A toothed belt runs down one arm of a tilting scanner mount, at hand height beside trainees, and needs a cover through which it can be inspected. With the lower pulley's axis as datum, the arm's plate is 12 mm thick and 157.6 mm wide, and runs from 58.8 mm below to a shelf's underside 183 mm above; its lower edge has M4 threads in the middle and 55 mm to each side. The 50 mm pulley ends 42 mm out from the plate's inner face. A loose lid of 142 × 220 mm, centred 54 mm above the axis, has M3 screws at 128 × 206 mm. There is no load but a knock; five a year, indoors.

A knock and its own weight are all it bears, so 1.2 mm DC01 will do, laser cut, bent and powder coated.

It has a floor and three walls. The top stays open, because the shelf closes it and the belt passes there, and the inner side is closed by the arm's plate. At 160 mm outside, the side walls lie on the plate's edges with no nominal gap, so they must spring a little as the cover is pushed up. Three screws through the floor hold its foot. The cover is 90 mm deep.

An M4 screw through each side wall holds its top. The floor's screws alone wouldn't: the floor is joined to the outer wall only, and 78 mm of it stand free of the plate. A pull of 15 N at the top, 240 mm up, would put 3600 N mm into this 1.2 mm strip, which alone would let the top swing out by about 14 mm. The side walls' inner corners would rise 3 mm with it, so the shelf would check them. But with the 1 mm of room that they need there, 15 N would still move the top by about 6 mm, and 50 N, an easy pull by hand, by about 12 mm, which is all that the side walls overlap the plate: the guard would open. So each side wall has a 4.5 mm hole 150 mm above the pulley's axis and 6 mm from its open edge. That is 210 mm up, where 50 N at the top load each screw with 50 × 240 / 210 / 2 = 29 N, which is little for an M4. The plate's designer is asked for the thread that each needs: M4, 9 mm deep, at the same height in the middle of the plate's upright edge.

The walls end 1 mm below the shelf's underside. They can't spring there, and if they reached it, coating or a bending error would keep the floor off the plate.

The window, 114 × 192 mm, leaves a 14 mm rim under the lid. It opens from 42 mm below the pulley's axis to 150 mm above, so pulley and belt are both in view. A thread in 1.2 mm sheet would hold little more than two turns of M3, so the four lid screws get clinch nuts.

The part in FreeCAD (millimetres):

```python
"""Drive arm cover. Its window shows the belt."""

import FreeCAD as App
import Part
from FreeCAD import Vector

CLEAR = {3: 3.4, 4: 4.5, 5: 5.5, 6: 6.6, 8: 9}
THIN = 1.2
THICK = 2
CLINCH_HOLE = {3: 4.2, 4: 5.4}
SHELF_Z = 950
ARM_IN, ARM_T, ARM_OUT, ARM_W, ARM_BOTTOM = 110, 12, 200, 160, 705
ARM_COVER_SCREWS, ARM_COVER_SIDE_Z, ARM_COVER_GAP = (-55, 0, 55), 210, 1  # screws in its floor; height of those in its side walls, from its foot; room under the shelf
ARM_H = SHELF_Z - THICK - ARM_BOTTOM - THIN
ARM_CORNER, ARM_LID, ARM_LID_Z, ARM_LID_RIM = 5, (142, 220), 114, 14  # of the drive arm's cover; the lid's middle from its foot
X, Y, Z = Vector(1, 0, 0), Vector(0, 1, 0), Vector(0, 0, 1)
SIDES = (-1, 1)


def grid(width, length):
    return [(a * width / 2, b * length / 2) for a in SIDES for b in SIDES]


def block(x0, x1, y0, y1, z0, z1):
    return Part.makeBox(x1 - x0, y1 - y0, z1 - z0, Vector(x0, y0, z0))


def rounded(shape, radius, centres):
    """The shape with a fillet on the edges that have their middles at the centres."""
    edges = [e for e in shape.Edges if any(e.CenterOfMass.distanceToPoint(c) < 0.001 for c in centres)]
    return shape.makeFillet(radius, edges)


def holes(d, points, depth, way=Z):
    """Holes that start at the points, in a face that looks along way."""
    return [Part.makeCylinder(d / 2, depth, Vector(*p), way * -1) for p in points]


def arm_cover(radius):
    """Its origin lies at the foot of its open side; radius is that of its upright corners."""
    depth, w, h, edge, corner = ARM_OUT - ARM_IN, ARM_W / 2, ARM_H + THIN - ARM_COVER_GAP, 2 * THIN, radius + THIN

    # side walls and back, bent at the upright corners
    middle = (edge + h) / 2
    outside = rounded(block(0, depth, -w, w, edge, h), corner,
                      [Vector(depth, s * w, middle) for s in SIDES])
    inside = rounded(block(0, depth - THIN, THIN - w, w - THIN, edge, h), radius,
                     [Vector(depth - THIN, s * (w - THIN), middle) for s in SIDES])
    walls = outside.cut(inside)

    # floor and back, bent at the foot
    outside = rounded(block(0, depth, corner - w, w - corner, 0, h), 2 * THIN, [Vector(depth, 0, 0)])
    inside = rounded(block(0, depth - THIN, corner - w, w - corner, THIN, h), THIN, [Vector(depth - THIN, 0, THIN)])
    back = outside.cut(inside)

    floor = block(0, depth - corner, edge - w, w - edge, 0, THIN)
    body = walls.fuse(back).fuse(floor).removeSplitter()

    cuts = holes(CLEAR[4], [(ARM_T / 2, y, 0) for y in ARM_COVER_SCREWS], THIN, Z * -1)
    cuts += holes(CLEAR[4], [(ARM_T / 2, w, ARM_COVER_SIDE_Z)], 2 * w, Y)  # through both side walls
    return body.cut(cuts)


ARM_LID_SCREWS = grid(ARM_LID[0] - ARM_LID_RIM, ARM_LID[1] - ARM_LID_RIM)

depth, (u, v) = ARM_OUT - ARM_IN, (size / 2 - ARM_LID_RIM for size in ARM_LID)
window = rounded(block(depth - THIN, depth, -u, u, ARM_LID_Z - v, ARM_LID_Z + v), 8,
                 [Vector(depth - THIN / 2, y, ARM_LID_Z + z) for y, z in grid(2 * u, 2 * v)])
cover = arm_cover(ARM_CORNER).cut(window)
cover = cover.cut(holes(CLINCH_HOLE[3], [(depth, y, ARM_LID_Z + z) for y, z in ARM_LID_SCREWS], THIN, X))

result = cover
Part.show(result)
```
